- The operator turns this knob to set the grip of a wire feed, in 12 clicks a turn, without tools.
- Datum: the shaft's axis and the front of the nylon washer (16 mm across) that the knob sits against.
- Shaft: 7.96 mm diameter, standing 8 mm out of the washer. A flat 3.6 mm from the axis runs from 1 mm out to the end.
- Torque: up to 0.7 N m at a click, either way.
- Neighbour: a thumbwheel's flank lies 27.5 mm from the axis; fingers must pass between.
- A round label, 24 mm across and 0.5 mm thick, is glued to the front.
- The knob must come off for service.
- Touched daily, sometimes with oily hands.
- 1,000 a year, two per machine.

At 0.7 N m a 30 mm knob asks for 47 N at its rim, which two fingers manage if the rim is knurled. That diameter also leaves 12.5 mm to the thumbwheel.

I turn it from 6061-T6 bar and anodise it. Outline, knurl and bore are all round work, and a mould would not pay for 1,000 pieces a year.

The knob is 16 mm high. Its bore is 8 mm across and 8.6 mm deep, so the back meets the washer before the shaft reaches the bottom. An M4 set screw, 4.5 mm from the back, presses on the shaft's flat. It carries the torque and lets the knob come off. The wall is thick enough to hide a 10 mm screw, whose end stays 1.4 mm below the rim.

A recess 24.4 mm across and 0.5 mm deep takes the label flush.

CAD program (build123d, mm):

```python
"""Pressure knob. The rim is knurled."""

from build123d import *

LABEL_T = 0.5
KNOB_D = 30
KNOB_BORE = 8.6
KNOB_GRUB = 4.5
PRESSURE_KNOB_H = 16
INLAY_D = 24
RELIEF, LEAD_IN, EDGE = (1.1, 0.2), 0.4, 0.5  # grooves at shoulders, chamfers at seats and on outer edges
LOW = (Align.CENTER, Align.CENTER, Align.MIN)


def aimed(at, way):
    return Location(Plane(origin=at, z_dir=way))


def lathe(*points):
    """Half a section, as (radius, z), to revolve about z."""
    with BuildSketch(Plane.XZ) as half:
        Polygon(*points, align=None)
    return half.sketch


def stepped(start, *steps, edge=EDGE, relieved=()):
    """Half the section of a shaft that begins at start; each step is (diameter, z of its end). Ends and shoulders are chamfered; those at the levels in relieved have a groove."""
    points = [(0, start), (steps[0][0] / 2 - edge, start), (steps[0][0] / 2, start + edge)]
    for (d, z), (next_d, _) in zip(steps, steps[1:]):
        small, large, way = min(d, next_d) / 2, max(d, next_d) / 2, 1 if next_d > d else -1
        foot = [(small, z - way * RELIEF[0]), (small - RELIEF[1], z - way * RELIEF[0]), (small - RELIEF[1], z)] if z in relieved else [(small, z)]
        rim = [(large - 0.3, z), (large, z + way * 0.3)] if large - small > 0.9 else [(large, z)]
        points += (foot + rim)[::way]
    d, end = steps[-1]
    return lathe(*points, (d / 2, end - edge), (d / 2 - edge, end), (0, end))


def bore(points, d, z0, z1):
    """Holes along z between two levels."""
    with Locations(*[(x, y, min(z0, z1)) for x, y in points]):
        Cylinder(d / 2, abs(z1 - z0), align=LOW, mode=Mode.SUBTRACT)


def drill(points, way, d, depth):
    """Holes that enter at points and run along way."""
    with Locations(*[aimed(p, way) for p in points]):
        Cylinder(d / 2, depth, align=LOW, mode=Mode.SUBTRACT)


def lead_in(points, d, z, way):
    """Chamfers the mouths, at level z, of bores that run up (way 1) or down."""
    with Locations(*[aimed((x, y, z), (0, 0, way)) for x, y in points]):
        Cone(d / 2 + LEAD_IN, d / 2 - LEAD_IN, 2 * LEAD_IN, align=LOW, mode=Mode.SUBTRACT)


def fitted(points, d, mouth, end):
    """Seats along z, with a lead-in at the mouth."""
    bore(points, d, mouth, end)
    lead_in(points, d, mouth, 1 if end > mouth else -1)


def knob_seat():
    """The stem's bore, and the set screw's thread on -x."""
    fitted([(0, 0)], 8, 0, KNOB_BORE)
    drill([(0, 0, KNOB_GRUB)], (-1, 0, 0), 4, KNOB_D)


with BuildPart() as knob:
    revolve(stepped(0, (KNOB_D, PRESSURE_KNOB_H), edge=0.8), Axis.Z)
    bore([(0, 0)], INLAY_D + 0.4, PRESSURE_KNOB_H - LABEL_T, PRESSURE_KNOB_H)
    knob_seat()

result = knob.part
```
